Please close the back of a three-way wire connector, hold its busbar and shut its lever seats. From the middle (x), entry face (y) and underside (z), in mm:

- Housing, 16.9 wide. Rear profile (y, z): (11.6, 0), (11.6, 1.1), (12.8, 1.9), (12.8, 8.15), (9.8, 8.9), (9.8, 9.8); rear and top corners rounded 0.6. Ribs 2.8 wide at x = 0, ±4.8 end at y = 9.8, z = 10.
- Axle seats in the ribs: radius 0.7 about (7.75, 7.57), open backward up to z = 8.7.
- Busbar, 14.6 wide, y = 11.6 to 14.4: 0.6 posts on feet at z = 0.75, 3.9 windows, flange top 7.25. Rear wall 11.9 wide; openings 2.5 wide at x = ±2.4, z = 3.9 to 6.4. Lips reach y = 8.5, top 7.45.
- Closed levers: barbs 2.6 apart, y = 10.6 to 11.25, catching at z = 8.2.

Wire ends need centring. A probe must reach the flange. Levers push the roof's front edge with 65 N. Clear view, 85 °C, 850 °C glow wire; 5 million yearly.

Clear flame-retardant polycarbonate keeps the view and suits the heat. The cover is injection moulded, open to the front, with 0.5° of draft and walls of about 1.05 mm.

Everything inside points forward, so one straight push engages it all:

- Three fingers, 1.2 mm wide, enter the axle seats. Their cupped ends shut the seats, and their undersides back the busbar's lips.
- Rails 2.85 mm wide sit 0.05 mm over the flange and keep the busbar down. Each overlaps a lever's barbs by about 0.12 mm a side.
- Dividers back the busbar's posts. The inner two pass through its rear openings, the outer two past its rear wall. The inner ones widen from 0.8 to 2.3 mm, and all four help to bring the wire ends to the middle. Their tops and undersides have the same 0.5°, which over their 2.2 mm takes 0.02 mm a side off the front ends; without it they would drag along the mould as it opens.
- A step in the floor holds the busbar's feet.

A 1.7 mm hole over one port admits the probe; a pin in the mould forms it. The cover is welded ultrasonically. Its ridges are 0.4 mm high along the way in, so they all touch the housing together.

The part in CadQuery (millimetres):

```python
"""Cover."""

import cadquery as cq

DRAFT, FIT, BLEND_R = 0.5, 0.05, 0.25
PLAY, GAP = 0.2, 0.1  # round what moves, and round what is only put in
DEPTH, PITCH = 15.5, 4.8
WIDTH, WALL, FLOOR, ROOF = 16.9, 1.05, 1.1, 1.05  # broad walls fill no thinner
HEIGHT = 10.0
SIDE_H = 9.8
EDGE_R, ROOF_R, EAR_R = 0.5, 1.0, 0.6
ROOM_W = 3 * PITCH + PLAY
SEAM_Y, FLOOR_END, EAR_Y, BACK_Y = 9.8, 11.6, 12.8, DEPTH - WALL
EAR = ((FLOOR_END, FLOOR), (EAR_Y, 1.9), (EAR_Y, 8.15), (SEAM_Y, 8.9))  # its top slopes so that it welds
PORTS = (-PITCH, 0, PITCH)
THROAT_W = 2.5
PIVOT_Y, PIVOT_Z = 7.7, 7.65
RIB_W = 2.8
JAW_Z = 8.7
PROBE_D, PROBE_Y = 1.7, 12.6
WELD_H, WELD_W, WELD_Z = 0.4, 0.45, 0.4
FINGER_W, FINGER_Z, RAIL_W, RAIL_Y, RAIL_Z = 1.2, 7.45, 2.85, 10.7, 8.2
DIVIDER_W, DIVIDER_Y, DIVIDER_Z = PITCH - THROAT_W, 13.1, (3.95, 6.35)
AXLE_D = 1.2
SEAT_R = (AXLE_D + PLAY) / 2
SEAT_Y, SEAT_Z = PIVOT_Y + 0.05, PIVOT_Z - 0.08  # the spring pushes the axle forward and up in its seat
BAR_T = 0.6
BAR_Z = 0.75
FLANGE_Z = 6.65
BRIDGE_Y = FLOOR_END
WINDOW_W = 3.9


def across(y):
    """The plane square to the wires at y; its normal points to the entries."""
    return cq.Workplane("XZ", origin=(0, y, 0))


def both_sides(*half):
    """The corners of a symmetric outline, from those of its right half."""
    return *half, *((-u, v) for u, v in reversed(half))


def rounded(width, bottom, top, radius):
    """A rectangle with round corners, centred across the wires."""
    return (
        cq.Sketch()
        .push([(0, (bottom + top) / 2)])
        .rect(width, top - bottom)
        .reset()
        .vertices()
        .fillet(radius)
    )


def at_ports(sketch):
    """A copy of the sketch for each port."""
    return [sketch.moved(cq.Location(cq.Vector(x, 0, 0))) for x in PORTS]


def housing():
    """The housing's room in the cover; behind the seam an ear reaches into the cover."""
    return (
        cq.Workplane("YZ", origin=(-WIDTH, 0, 0))
        .polyline([(0, -FLOOR), (FLOOR_END, -FLOOR), *EAR, (0, EAR[-1][1])])
        .close()
        .extrude(2 * WIDTH)
        .edges("|X and >Y")
        .fillet(EAR_R)
    )


def probe_hole():
    """The test opening, down to the busbar."""
    return (
        cq.Workplane("XY", origin=(PORTS[0], PROBE_Y, HEIGHT + 1))
        .circle(PROBE_D / 2)
        .extrude(FLANGE_Z - HEIGHT - 1, taper=DRAFT)
    )


def weld_ridges():
    """Energy directors, all as high along the cover's way in: one unbroken round ears and floor, and one at each rib."""
    x = (ROOM_W + WIDTH) / 4
    sections = [
        cq.Wire.makePolygon(
            [
                cq.Vector(x, y - WELD_H, z),
                cq.Vector(x + WELD_W / 2, y, z),
                cq.Vector(x, y + WELD_H, z),
                cq.Vector(x - WELD_W / 2, y, z),
            ],
            close=True,
        )
        for y, z in ((FLOOR_END, WELD_Z - WELD_W / 2), *EAR, (SEAM_Y, SIDE_H - EAR_R))
    ]
    ridges = cq.Workplane(obj=cq.Solid.makeLoft(sections, True)).mirror("YZ", union=True)

    ridge = [(-WELD_H, 0), (0, -WELD_W / 2), (0, WELD_W / 2)]
    ridges = ridges.union(
        cq.Workplane("YZ", origin=(-x, FLOOR_END, WELD_Z)).polyline(ridge).close().extrude(2 * x)
    )
    half = RIB_W / 2 - BLEND_R
    for port in PORTS:
        ridges = ridges.union(
            cq.Workplane("YZ", origin=(port - half, SEAM_Y, HEIGHT - ROOF / 2))
            .polyline(ridge)
            .close()
            .extrude(2 * half)
        )
    return ridges


side, posts, flange = ROOM_W / 2 + GAP, BRIDGE_Y + BAR_T, FLANGE_Z + BAR_T + FIT

section = (
    cq.Sketch()
    .push([(0, HEIGHT / 2)])
    .rect(WIDTH, HEIGHT)
    .reset()
    .vertices(">Y")
    .fillet(ROOF_R)
    .reset()
    .vertices("<Y")
    .fillet(EDGE_R)
)
cover = (
    across(SEAM_Y)
    .placeSketch(section)
    .extrude(SEAM_Y - DEPTH, taper=DRAFT)
    .faces(">Y")
    .edges()
    .fillet(EDGE_R - 2 * FIT)
    .cut(housing())
)

for floor, end in ((FLOOR, BACK_Y), (BAR_Z - FIT / 2, posts)):  # the room, and a rebate for the busbar's feet
    cover = cover.cut(
        across(SEAM_Y)
        .placeSketch(rounded(2 * side, floor, HEIGHT - ROOF, BLEND_R))
        .extrude(SEAM_Y - end, taper=DRAFT)
    )

# dividers back the posts, and funnel each wire's end to the middle
nose, root = (PITCH - WINDOW_W - GAP) / 2, DIVIDER_W / 2
outline = both_sides((nose, posts + FIT), (root, DIVIDER_Y), (root + FIT, BACK_Y))
dividers = cq.Workplane("XY")
for i in range(4):
    x = (i - 1.5) * PITCH
    dividers = dividers.polyline([(x + u, v) for u, v in outline]).close()
dividers = dividers.extrude(HEIGHT).intersect(  # with draft on their tops and undersides
    across(BACK_Y)
    .center(0, sum(DIVIDER_Z) / 2)
    .rect(2 * side, DIVIDER_Z[1] - DIVIDER_Z[0])
    .extrude(BACK_Y - posts, taper=DRAFT)
)
cover = cover.union(dividers)

# fingers back the lips and shut the axles' seats
fingers = (
    across(BACK_Y)
    .placeSketch(*at_ports(rounded(FINGER_W, FINGER_Z, HEIGHT - ROOF / 2, PLAY)))
    .extrude(BACK_Y - PIVOT_Y - AXLE_D / 2, taper=DRAFT)
    .cut(
        cq.Workplane("YZ", origin=(-side, 0, 0))
        .polyline([
            (SEAT_Y, SEAT_Z + SEAT_R - GAP),
            (SEAM_Y, JAW_Z - GAP),
            (SEAM_Y, HEIGHT),
            (SEAT_Y, HEIGHT),
        ])
        .close()
        .extrude(2 * side)
    )
    .cut(cq.Workplane("YZ", origin=(-side, SEAT_Y, SEAT_Z)).circle(SEAT_R).extrude(2 * side))
)
cover = cover.union(fingers)

# rails keep the busbar down; the barbs click over them
rails = (
    across(RAIL_Y)
    .placeSketch(*at_ports(rounded(RAIL_W, flange, RAIL_Z, GAP)))
    .extrude(RAIL_Y - BACK_Y, taper=-DRAFT)
)
cover = cover.union(rails).cut(probe_hole()).union(weld_ridges())

result = cover
```
